A rover's outrigger wheel hangs on a sloping strut that would bend sideways in a turn, so a link must tie the strut to a bracket near the rover's middle plane. Both ends lie on one flat plane: the strut's M5 bolt is 202.5 mm from the middle plane, the bracket's is 16 mm from it and 65 mm further up the slope, and a mirrored link comes in to the same bracket from the other side. It carries about 0.3 kN in push or pull, and the bolts must be drawn tight without loosening; four are needed a year, by a shop with a saw and drilling jigs.

The bolts are √(186.5² + 65²) = 197.5 mm apart. At 0.3 kN almost any section is strong enough: 20 × 20 × 1.5 mm box has 111 mm² and sees 2.7 MPa. The force enters at the face that lies on the neighbours, 10 mm off the link's axis, so bending adds up to 3 N m / 637 mm³ = 4.7 MPa. That makes 7.4 MPa, still very little for 6063-T6. The bolts choose the section instead. 20 mm gives the bolt's head a flat seat and leaves room for a 10 mm crush sleeve inside.

- It is 6063-T6 box section, sawn square at both ends.
- Each bolt hole is 5.5 mm, opened to 10.2 mm in the wall that lies on the neighbour. A sleeve enters there and takes the clamp, so the thin walls don't cave in and the joint stays tight.
- The ends run 12 mm past the holes. At the bracket this leaves about 2.8 mm between the two mirrored links, so they can't be much longer.
- Both ends are alike, so either can go to the strut. The piece can still be fitted upside down: the 10.2 mm holes must face the neighbours, or the bolts' heads, 9.5 mm across, sink into them and bear on the sleeves alone.

The part in CadQuery (millimetres):

```python
"""Brace. The origin is on the strut's bolt, in the middle of the section; x runs to the bracket's bolt, and the wall at z = -10 lies on the neighbours."""

import math
import cadquery as cq

CLEAR = {3: 3.4, 4: 4.5, 5: 5.5, 6: 6.6, 8: 9, 10: 11}  # ISO 273 medium
CRUSH_HOLE = 10.2
BODY_Y = 190
TUBE = 25
TUBE_Y = BODY_Y + TUBE / 2
STRUT_BRACE = 50
BRACE, BRACE_WALL, BRACE_END, APEX_AT, APEX_Y = 20, 1.5, 12, 115, 16
BRACE_L = math.hypot(TUBE_Y - APEX_Y, APEX_AT - STRUT_BRACE)

tube = (
    cq.Workplane("YZ", origin=(-BRACE_END, 0, 0))
    .rect(BRACE, BRACE)
    .rect(BRACE - 2 * BRACE_WALL, BRACE - 2 * BRACE_WALL)
    .extrude(BRACE_L + 2 * BRACE_END)
)

# A bolt's hole through a box section. Its crush sleeve goes in through the wall at -z, which the mating piece or a washer then covers.
result = (
    tube.faces("<Z")
    .workplane(origin=(0, 0, 0))
    .pushPoints([(0, 0), (BRACE_L, 0)])
    .cboreHole(CLEAR[5], CRUSH_HOLE, BRACE_WALL)
)
```
